- The turning table of a small tilting rotary table: work to 85 mm, DIN 508 size 8 T-nuts (M6), 300 N down, 8 N m. 2,000 a year.
- Datum: z = 0 is the greased iron land it rides on, outside a 58 mm gear room that is 20 mm deep.
- Its face may stand up to 20 mm above the land.
- Bearing 6003: 17 mm bore, inner ring from z −22 to −32. A flange with an M6 x 16 screw pulls from below the ring until the table meets the land. An M6 jam screw, entered from above, locks that screw.
- Worm wheel: 20 mm bore, 8 mm thick, top face at z −11, six M3 screws on a 14.5 mm radius.
- Worm: 13.2 mm across, lying level beside the wheel, its axis at z −15 and 27.6 mm from the table's.
- Lock: a 3.8 mm conical tip comes in radially at z −5.5 and must pull the table down.
- Whole degrees are read at the rim.

Iron on greased iron slides well and damps cutting, and one casting can hold plate and spindle in line. It is sand cast, turned, milled and ground.

The plate is 100 mm across and 15 mm thick. Two crossing slots, 8 mm wide with 13.5 x 6.3 mm of head room, take the nuts under 5 mm lips. That leaves a 3.7 mm floor.

The spindle is ground to 16.99 mm so that it slides in the ring. The 20 mm spigot ends at z −21, 1 mm above the ring, and the spindle ends 0.5 mm short of the ring's lower face. Nothing but the land can therefore stop the table. An M6 thread runs up the spindle to meet a 7 mm centre hole, the way in for the jam screw.

Under the plate, a 51 mm neck widens to a 56 mm skirt through a 45° cone. The lock's tip presses on this cone and draws the table down. The skirt ends at z −8, 0.4 mm above the worm. The rim carries 360 marks.

The part in CadQuery (millimetres):

```python
"""Table."""

import cadquery as cq
from math import cos, radians, sin

SLIP = 0.02  # play of a locating fit
EDGE = 0.5
BEARING_BORE = 17
TABLE_D, TABLE_T, TABLE_EDGE = 100, 15, 1.5
RINGS, RING_CUTTER, RING_DEPTH = [16.5 + 8.5 * i for i in range(4)], 1.587, 0.5
SLOT_W, SLOT_HEAD_W, SLOT_HEAD_H, SLOT_DEPTH = 8, 13.5, 6.3, 11.3
MOUTH_D, CENTRE_D, CENTRE_DEPTH = 17, 7, 13
SKIRT_D, SKIRT_Z, HUB_D, SPIGOT_D, SPIGOT_Z, SPINDLE_Z = 56, -8, 38, 20, -21, -31.5
NECK_D, CONE_Z = 51, -7.5  # the lock bears on the skirt's 45 degree cone and draws the table down
NECK_Z = CONE_Z + (SKIRT_D - NECK_D) / 2
SPINDLE_D = BEARING_BORE - 0.01  # g5: it slides in the ring as the retainer draws the table onto its land
FINE = (0.794, 0.09)
BOLD = (1.191, 0.09)
RIM_TICKS = [(FINE, 2.5, [a for a in range(360) if a % 5]), (BOLD, 3.3, range(0, 360, 10)), (BOLD, 4.6, range(5, 360, 10))]
WORM_Z = -15
WHEEL_W = 8
WHEEL_SCREW_R = 14.5
HUB_Z = WORM_Z + WHEEL_W / 2
PITCH = {3: 0.5, 4: 0.7, 5: 0.8, 6: 1, 8: 1.25}  # ISO metric coarse


def polar(r, angle):
    return r * cos(radians(angle)), r * sin(radians(angle))


def turned(*corners):
    """A round piece from the (diameter, z) points of its half section."""
    return cq.Workplane("XZ").polyline([(d / 2, z) for d, z in corners]).close().revolve()


def drilled(d, depth, tap=0, thread=0):
    """What a 118 degree drill, and a tap after it, take away below z = 0."""
    mouth = [(tap, 0), (tap, -thread), (d, -thread)] if tap else [(d, 0)]
    return turned((0, 0), *mouth, (d, -depth), (0, -depth - 0.3 * d))


def tapped(at, d, thread, depth):
    """What is taken away for a thread that goes up from a point."""
    hole = drilled(round(d - PITCH[d], 1), depth, d, thread)
    return hole.rotate((0, 0, 0), (1, 0, 0), 180).translate(at)


WHEEL_SCREWS = [polar(WHEEL_SCREW_R, a) for a in range(0, 360, 60)]
SPINDLE_TAP = ((0, 0, SPINDLE_Z), 6, 24, 27)  # through to the centre hole
WHEEL_TAPS = [((x, y, HUB_Z), 3, 7, 9) for x, y in WHEEL_SCREWS]
SPINDLE = [(0, SPINDLE_Z), (SPINDLE_D - 2 * EDGE, SPINDLE_Z), (SPINDLE_D, SPINDLE_Z + EDGE), (SPINDLE_D, SPIGOT_Z)]
HUB = [
    (SPIGOT_D - SLIP - 2 * 0.3, SPIGOT_Z),
    (SPIGOT_D - SLIP, SPIGOT_Z + 0.3),
    (SPIGOT_D - SLIP, HUB_Z),
    (HUB_D - 2 * EDGE, HUB_Z),
    (HUB_D, HUB_Z + EDGE),
    (HUB_D, SKIRT_Z),
]
SKIRT = [(SKIRT_D, SKIRT_Z), (SKIRT_D, CONE_Z), (NECK_D, NECK_Z), (NECK_D, 0), (TABLE_D, 0)]
TOP = [(TABLE_D, TABLE_T - TABLE_EDGE), (TABLE_D - 2 * TABLE_EDGE, TABLE_T), (0, TABLE_T)]

table = turned(*SPINDLE, *HUB, *SKIRT, *TOP)

# ring grooves
table = table.cut(
    cq.Workplane("XZ")
    .pushPoints([(r, TABLE_T - RING_DEPTH + RING_CUTTER / 2) for r in RINGS])
    .circle(RING_CUTTER / 2)
    .revolve()
)

# crossed T slots, with chamfered edges
slot_z = TABLE_T - SLOT_DEPTH
half_slot = [
    (SLOT_HEAD_W / 2, slot_z),
    (SLOT_HEAD_W / 2, slot_z + SLOT_HEAD_H),
    (SLOT_W / 2, slot_z + SLOT_HEAD_H),
    (SLOT_W / 2, TABLE_T - EDGE),
    (SLOT_W / 2 + EDGE, TABLE_T),
]
slot = half_slot + [(-x, z) for x, z in reversed(half_slot)]
for plane in ("XZ", "YZ"):
    table = table.cut(cq.Workplane(plane).polyline(slot).close().extrude(TABLE_D, both=True))

# mouth of the slots and centre hole
table = table.cut(cq.Workplane("XY", origin=(0, 0, slot_z)).circle(MOUTH_D / 2).extrude(SLOT_DEPTH))
table = table.cut(drilled(CENTRE_D, CENTRE_DEPTH).translate((0, 0, slot_z)))

for tap in (SPINDLE_TAP, *WHEEL_TAPS):
    table = table.cut(tapped(*tap))

# graduation of the rim
for (cutter, depth), length, angles in RIM_TICKS:
    r = (TABLE_D + cutter) / 2 - depth
    places = [cq.Location((*polar(r, a), 0), (0, 0, 1), a) for a in angles]
    table = table.cut(cq.Workplane("XY").pushPoints(places).circle(cutter / 2).extrude(length))

result = table
```
